- Scale plate of a cylinder pressure gauge, 0 to 40 bar over 270°, zero at lower left, read at arm's length.
- One mark, at 26 bar, must stand out as the limit.
- Datum: the pointer's axis, x right, y up. The 1.5 mm arbor passes through the middle.
- It rests on a socket block, with two M1.6 screws at (±5, -15.5).
- A 1.4 mm stop pin is pressed in at (-13.97, -15.73) and catches the pointer at zero.
- The pointer reaches 26.5 mm and turns 2.5 mm in front of the block.
- The window's skirt leaves 56.6 mm diameter.
- Dry, behind a window, in daylight for years.
- 10,000 a year.

I blank the dial from 1 mm aluminium, 5052-H32, 55.5 mm across. That clears the window's skirt and leaves 1.5 mm under the pointer. The thickness also gives the stop pin something to grip.

Forty divisions over 270° make 6.75° for each bar. The marks are 60° vee grooves starting at about 26.3 mm radius, just inside the pointer's tip, and they are black on a white plate. As grooves they can't rub off like a thin print.

Length tells them apart: with their round ends about 2.6 mm for each bar, 3.8 to 4 mm for every fifth and 5.3 mm for the limit at 26. The figures still have to be added. Every tenth and the limit are 0.7 mm deep and so 0.8 mm wide; the rest are 0.5 mm deep. The middle hole is 4 mm, so the arbor never touches, and the screw holes are 1.8 mm.

The part in CadQuery (millimetres):

```python
"""High dial."""

from math import radians, tan
import cadquery as cq

DIAL_M = (1.6, 0.35)
DIAL_D, DIAL_T, DIAL_HOLE, SWEEP, TICK_R, TICK_VEE = 55.5, 1, 4, 270, 26, 60
DIAL_SCREWS = [(x, -15.5) for x in (-5, 5)]
STOP_PIN_D = 1.4
ZERO = 90 + SWEEP / 2
STOP_PIN = (cq.Location((0, 0, 0), (0, 0, 1), ZERO) * cq.Location((21, 1.25, 0))).toTuple()[0]


def ticks(divisions, limit):
    """Angle, length and depth of each; the longest marks the highest pressure allowed."""
    return [(ZERO - SWEEP * k / divisions, 4.5 if k == limit else 3.2 if k % 5 == 0 else 2, 0.7 if k == limit or k % 10 == 0 else 0.5) for k in range(divisions + 1)]


HIGH_TICKS = ticks(40, 26)
DIAL_HOLES = [((0, 0), DIAL_HOLE), (STOP_PIN[:2], STOP_PIN_D)] + [(spot, DIAL_M[0] + 0.2) for spot in DIAL_SCREWS]


def tick(length, depth):
    """A vee groove with round ends, inward from the origin."""
    r = depth * tan(radians(TICK_VEE / 2))
    groove = cq.Workplane("YZ").polyline([(-r, 0), (0, -depth), (r, 0)]).close().extrude(-length)
    for x in (0, -length):
        end = cq.Solid.makeCone(0, r, depth, pnt=cq.Vector(x, 0, -depth), dir=cq.Vector(0, 0, 1))
        groove = groove.union(cq.Workplane(obj=end))
    return groove


plate = cq.Workplane("XY").circle(DIAL_D / 2)
for spot, d in DIAL_HOLES:
    plate = plate.moveTo(*spot).circle(d / 2)
plate = plate.extrude(DIAL_T)

for angle, length, depth in HIGH_TICKS:
    mark = tick(length, depth).translate((TICK_R, 0, DIAL_T)).rotate((0, 0, 0), (0, 0, 1), angle)
    plate = plate.cut(mark)

result = plate
```
